Inside a resin-filled relay, one terminal post must feed 25 A to either of two triac legs, across the top of a flat circuit board. Taking the post's axis as origin, the post has a 5 mm knurled spigot below an 8 mm shoulder that must be fully supported, and the legs, 1.3 mm in x by 0.6 mm in y, rise through the board at (-6.55, 4.9) and (17.45, 4.9) mm. Between them a gate leg of the same size comes up at (6.55, 4.9) and must not be touched. A diode of 6.5 x 3 mm stands on the board at (-5.9, -5.2), and copper at another potential, 4.6 x 3 mm with round ends, lies at (±12, 9.9) and must stay 3 mm away; 50,000 are needed a year.

Everything lies on one plane, so a flat blank of copper strip does the job without bends. It is 1 mm thick and tinned for soldering. The long arm is 7.2 mm wide, which gives 25 / 7.2 = 3.5 A/mm². It narrows to 4.6 mm at the leg ends, or 5.4 A/mm² over a few millimetres. Between those ends the arm's edge passes 1.4 mm from the gate leg.

The post's hole is 4.9 mm, so the 5 mm knurl presses in and holds the post upright for soldering. Around it the copper reaches at least 4 mm from the axis and carries the whole shoulder. Each leg gets a 2.6 x 1 mm slot with 1 mm of copper round it; the extra length takes up error in the leg's position.

The lower left corner is cut at 45°, because a square corner would run 0.3 mm into the diode. The rounded ends stay 3.3 mm from the other copper.

The model, in CadQuery:

```python
"""Common link. From the common post to main terminal 1 of both triacs."""

import cadquery as cq

LEG_SLOT = (2.6, 1)
COMMON_Y = 3.6
KNURL_GRIP = 0.1  # of the post's knurled spigot in its hole
LINK_T, LINK_W, LINK_BAR_W, LINK_WEB = 1, 8, 7.2, 1
EAR_X, EAR_R = (side / 2 + LINK_WEB for side in LEG_SLOT)
LOAD = dict(spigot_d=5)
TRIAC_X, TRIAC_Y = 12, 5.5
LEG_PITCH = 5.45
LEG = (LEG_PITCH, 3)  # main terminal 1
TRIAC_AT = [(-TRIAC_X, TRIAC_Y), (TRIAC_X, TRIAC_Y)]
MT1_AT = [(x + LEG[0], y + LEG[1]) for x, y in TRIAC_AT]


def link(blank, legs):
    """A link with its post at the origin and a slot for each leg."""
    holes = (
        cq.Workplane("XY")
        .circle((LOAD["spigot_d"] - KNURL_GRIP) / 2)
        .pushPoints(legs)
        .slot2D(*LEG_SLOT)
        .extrude(LINK_T)
    )
    return blank.cut(holes)


(left, y), (right, _) = legs = [(x, y - COMMON_Y) for x, y in MT1_AT]
foot, neck, top = -LINK_W / 2, LINK_BAR_W - LINK_W / 2, y + EAR_R
blank = (
    cq.Workplane("XY")
    .polyline([
        (left - EAR_X + LINK_BAR_W, foot), (right + EAR_X, foot), (right + EAR_X, top), (right - EAR_X, top), (right - EAR_X, neck),
        (LINK_W / 2, neck), (left + EAR_X, top), (left - EAR_X, top), (left - EAR_X, neck),
    ])
    .close()
    .extrude(LINK_T)
    .edges("|Z")
    .fillet(EAR_R)
)

result = link(blank, legs)
```
